On a drying rack, 3 mm clothesline passes through the cross arms, and this part must keep it off the steel. The arm is a 25 mm square tube with a 1.2 mm wall and an 8.3 mm hole through both walls. Count from its inner face, where the washing hangs. Behind the arm the cord turns square and runs 67 mm to the next hole; each run pulls about 100 N inward. At one hole an 8 mm stopper knot bears on the back. At another, the cord's tail is hauled round the part on the inner side and tied, and that loop must not slip off. Buyers thread the cord themselves, outdoors in all weathers. There are 20 in a rack, 400,000 a year.

One moulding does all three jobs, because at 400,000 a year a single tool is cheaper than three. It is PA6, which is tough, slides well against cord and can be formed hot.

An 8 mm shank lines both walls. The 13 mm collar seats on the inner face. The part is moulded with a plain shank, and once it is in the arm a hot punch rolls the end into a 13 mm flange, 3 mm thick. The flange bears the cord's pull over about 79 mm², only 1.3 MPa.

The bore narrows from 4.3 mm mouths to a 3.5 mm waist, so a 3 mm cord finds its way through. At the back it opens over a 3 mm radius, where the cord turns and the knot seats.

On the inner side a tapered nose reaches 17 mm, with two horns spanning 22 mm. They leave 6.75 mm above the collar for the tail's loop and keep it on.

The model, in OpenSCAD:

```openscad
// Line guide. An eyelet through both walls of the arm, with cleat horns along x; its collar stands on z = 0.

$fn = 96;
eps = 0.01;

TUBE = 25;
COLLAR_D = 13;
COLLAR_T = 2;
NECK_D = 8.5;
NECK_AT = 6;
NOSE_D = 7;
GUIDE_L = 17;
HORN_D = 4.5;
HORN_SPAN = 22;
HORN_AT = 11;
SHANK_D = 8;
STAKE_D = 13;
STAKE_H = 3;  // the shank's end is hot-staked to a flange that bears the cord's pull
GUIDE_WAIST = 3.5;
GUIDE_MOUTH = 4.3;
WAIST_AT = -7;
MOUTH_R = 0.8;  // the bore's mouths at the nose, and where the cord turns
BELL_R = 3;
SHANK_L = TUBE + STAKE_H;

// Points of a quarter arc about [x, y], from angle a to angle b.
function arc(x, y, r, a, b, n = 24) =
    [for (i = [0:n]) let (t = a + (b - a) * i / n) [x + r * cos(t), y + r * sin(t)]];

// The cord's bore, tapered from its waist to two rounded mouths.
module guide_bore(length, bell) {
    mouth = GUIDE_MOUTH / 2;
    rotate_extrude()
        polygon(concat(
            [[0, -length - eps], [mouth + bell, -length - eps]],
            arc(mouth + bell, bell - length, bell, 270, 180),
            [[GUIDE_WAIST / 2, WAIST_AT]],
            arc(mouth + MOUTH_R, GUIDE_L - MOUTH_R, MOUTH_R, 180, 90),
            [[mouth + MOUTH_R, GUIDE_L + eps], [0, GUIDE_L + eps]]
        ));
}

length = SHANK_L;
bell = BELL_R;

module body() {
    rotate_extrude()
        polygon([
            [0, -length], [SHANK_D / 2, -length], [SHANK_D / 2, 0], [COLLAR_D / 2, 0], [COLLAR_D / 2, COLLAR_T],
            [NECK_D / 2, NECK_AT], [NOSE_D / 2, GUIDE_L], [0, GUIDE_L]
        ]);
}

horn_r = HORN_D / 2;
horn_x = HORN_SPAN / 2 - horn_r;  // centre of each horn's round end

module horns() {
    translate([0, 0, HORN_AT])
        rotate([0, 90, 0])
            rotate_extrude()
                polygon(concat(
                    arc(0, -horn_x, horn_r, -90, 0),
                    arc(0, horn_x, horn_r, 0, 90)
                ));
}

module stake() {
    fillet_r = 1;
    translate([0, 0, -TUBE - STAKE_H])
        rotate_extrude()
            polygon(concat(
                [[0, 0]],
                arc(STAKE_D / 2 - fillet_r, fillet_r, fillet_r, 270, 360),
                [[STAKE_D / 2, STAKE_H], [0, STAKE_H]]
            ));
}

module guide() {
    difference() {
        union() {
            body();
            horns();
            stake();
        }
        guide_bore(length, bell);
    }
}

guide();
```
